Please design the plate that closes a robot's pedestal and carries its riser. The datum is the middle of the pedestal.

Underneath stand four legs of 60 mm square tube, centred at ±285 mm both ways. Rails 60 mm wide run between them, level with their tops. Legs and rails are steel.

The riser is centred at x 112, y 150. Four M12 screws hold it, on a 284 mm square, and reach 12.5 mm below its flange. Its 160 mm opening must stay open downward. A cable cleat needs two M6 threads at x -250, y 150 ± 43.

The robot weighs 86 kg with its load, and its shoulder can tilt the riser with 610 N m. The hall is dry. We need 150 a year.

A flat plate with its 160 mm hole is laser-cut from S235, which welds well to the tubes. The thread holes are drilled, since a laser doesn't cut a 5 mm hole cleanly through 15 mm, then tapped. The plate is powder-coated after welding.

The legs' outer faces make a 630 mm square. At 640 mm the plate stands out 5 mm all round, a ledge for the fillet weld.

Three of the four M12 threads lie wholly or partly over the frame, so the screws can't come out below. The plate must hold their full 12.5 mm, and 15 mm does so. The pull on a screw is small: 610 / (2 x 0.284) = 1,070 N. The outermost thread is 28 mm from the plate's edge.

The 160 mm hole continues the riser's opening. The two M6 threads for the cleat go right through, which makes them easy to tap.

The model, in FreeCAD:

```python
"""Pedestal top."""

import FreeCAD as App
import Part
from FreeCAD import Vector

Y, Z = Vector(0, 1, 0), Vector(0, 0, 1)
J1 = Vector(682, 998, 710)  # the middle of the robot's foot; like PEDESTAL_AT, it is measured from a corner of the robot's fence, on the floor
PEDESTAL_AT = Vector(570, 848, 0)
PEDESTAL = 640
PEDESTAL_HIGH = 570
PEDESTAL_PLATE = 15
RISER_BOLTS = 284


def grid(at, wide, high):
    """The four corners of a rectangle."""
    return [at + Vector(u * wide / 2, v * high / 2, 0) for u in (-1, 1) for v in (-1, 1)]


def moved(points, by):
    return [p + by for p in points]


def machine(part, cuts):
    """Takes the features off the part that is being built."""
    return part.cut([Part.makeCylinder(size / 2, depth, spot, -Z) for size, spots, depth in cuts for spot in spots])


def flat_piece(outline, thick, holes=()):
    """A laser-cut piece; holes are (diameter, [(x, y), ...])."""
    part = outline.extrude(Z * thick)
    return part.cut([Part.makeCylinder(d / 2, thick, Vector(x, y, 0)) for d, spots in holes for x, y in spots])


def rounded_square(side, r):
    """A square face about the origin, with rounded corners."""
    h = side / 2
    c = h - r  # centres of the corner arcs
    m = c + r * 0.5 ** 0.5  # middles of the corner arcs
    edges = [
        Part.LineSegment(Vector(-c, -h, 0), Vector(c, -h, 0)),
        Part.Arc(Vector(c, -h, 0), Vector(m, -m, 0), Vector(h, -c, 0)),
        Part.LineSegment(Vector(h, -c, 0), Vector(h, c, 0)),
        Part.Arc(Vector(h, c, 0), Vector(m, m, 0), Vector(c, h, 0)),
        Part.LineSegment(Vector(c, h, 0), Vector(-c, h, 0)),
        Part.Arc(Vector(-c, h, 0), Vector(-m, m, 0), Vector(-h, c, 0)),
        Part.LineSegment(Vector(-h, c, 0), Vector(-h, -c, 0)),
        Part.Arc(Vector(-h, -c, 0), Vector(-m, -m, 0), Vector(-c, -h, 0)),
    ]
    return Part.Face(Part.Wire([e.toShape() for e in edges]))


RISER_AT, RISER_WAY = Vector(J1.x, J1.y, PEDESTAL_HIGH), 160  # the riser is open into the pedestal
CLEAT_AT = Vector(320, J1.y, PEDESTAL_HIGH)
CLEAT_SCREWS = [Y * (side * 43) for side in (-1, 1)]
# the taps go right through the plate, so each is a plain hole of the thread's size
PEDESTAL_TOP_CUTS = [(size, moved(spots, Z * (PEDESTAL_PLATE - PEDESTAL_HIGH) - PEDESTAL_AT), PEDESTAL_PLATE + 4)
                     for size, spots in ((12, grid(RISER_AT, RISER_BOLTS, RISER_BOLTS)), (6, moved(CLEAT_SCREWS, CLEAT_AT)))]

riser = RISER_AT - PEDESTAL_AT
part = flat_piece(rounded_square(PEDESTAL, 10), PEDESTAL_PLATE, [(RISER_WAY, [(riser.x, riser.y)])])

result = machine(part, PEDESTAL_TOP_CUTS)
Part.show(result)
```
